This is the rear pivot of a hydraulic cylinder that pulls on a robot's upper arm. The cylinder swings through up to 30° as the arm moves. Datum: the pivot pin's axis.

- Pin: 50.8 mm, in a self-lubricating bush 60 mm outside and 68 mm long.
- The bush stands between two bosses 70 mm apart, each of 62 mm radius round the pin.
- Cylinder cap: 152.4 mm in diameter and flat, square to the cylinder's axis. On its face toward the pin, eight M10 screw heads stand out 10 mm, on a 132 mm circle, and a breather 7 mm, 42 mm along the pin from the middle. Cap, heads and breather must clear the bosses. Four M12 screws come through the cap from inside, at ±21 mm across the cylinder and ±15 mm along the pin, and project 22 mm.
- Pull along the cylinder: up to 172 kN, when the relief valve opens.
- Outdoor dirt and hosing.
- 300 a year.

The cap is wider than the gap between the bosses, so it has to stay beyond their 62 mm radius. The eye's flat end lies 76 mm from the pin, which leaves 14 mm to the cap's face and 4 mm to its M10 screw heads.

It is milled from a block of S355. The width of 60 mm is less than the bush's 68, so the bush takes the side contact and the steel never rubs on the bosses. Round the 60 mm bore the eye has a radius of 57 mm. The two sides together give 2 × 27 × 60 = 3240 mm², and 172 kN puts 53 MPa on them, before some bending.

The body narrows to 71 mm just short of the flat end, where its corners are rounded by 8 mm, so the flat itself is 56 mm wide. That leaves only 1 mm outside each M12 thread at its mouth, but over 8 mm from 5 mm down, where 17 of the 22 mm of thread in use lie. The threads are 25 mm deep for screws that enter 22 mm. Each screw carries 43 kN, below the preload of class 12.9. About 18 mm of solid steel remains between the drilled holes and the bore.

CAD program (CadQuery, mm):

```python
"""Balancer eye."""

import math
import cadquery as cq

EYE_R = 57
EYE_LENGTH = 76
EYE_WIDTH = 60
BUSH_D = 60
EYE_SCREWS = [(u, v) for u in (-21, 21) for v in (-15, 15)]
SCREW_D = 12
PITCH = 1.75
CORE_D = 10.3
THREAD_DEPTH = 25
CORNER_R = 8
CORNER_X, CORNER_Y = EYE_LENGTH - CORNER_R, 28


def rim(x, y, radius, angle):
    return (x + radius * math.cos(angle), y + radius * math.sin(angle))


# direction in which the upper flank faces, tangent to the eye and the corner
flank = math.atan2(CORNER_Y, CORNER_X) + math.acos((EYE_R - CORNER_R) / math.hypot(CORNER_X, CORNER_Y))

eye = (
    cq.Workplane("XY")
    .moveTo(EYE_LENGTH, -CORNER_Y)
    .lineTo(EYE_LENGTH, CORNER_Y)
    .threePointArc(rim(CORNER_X, CORNER_Y, CORNER_R, flank / 2), rim(CORNER_X, CORNER_Y, CORNER_R, flank))
    .lineTo(*rim(0, 0, EYE_R, flank))
    .threePointArc((-EYE_R, 0), rim(0, 0, EYE_R, -flank))
    .lineTo(*rim(CORNER_X, -CORNER_Y, CORNER_R, -flank))
    .threePointArc(rim(CORNER_X, -CORNER_Y, CORNER_R, -flank / 2), (EYE_LENGTH, -CORNER_Y))
    .close()
    .extrude(EYE_WIDTH / 2, both=True)
)

# bush bore with a chamfered mouth
eye = eye.faces(">Z").workplane(origin=(0, 0, EYE_WIDTH / 2)).cskHole(BUSH_D, BUSH_D + 2, 90)

# threads at their nominal diameter, with the core drilled deeper
eye = (
    eye.faces(">X")
    .workplane(origin=(EYE_LENGTH, 0, 0))
    .pushPoints(EYE_SCREWS)
    .cboreHole(CORE_D, SCREW_D, THREAD_DEPTH, depth=THREAD_DEPTH + 3 * PITCH)
)

result = eye
```
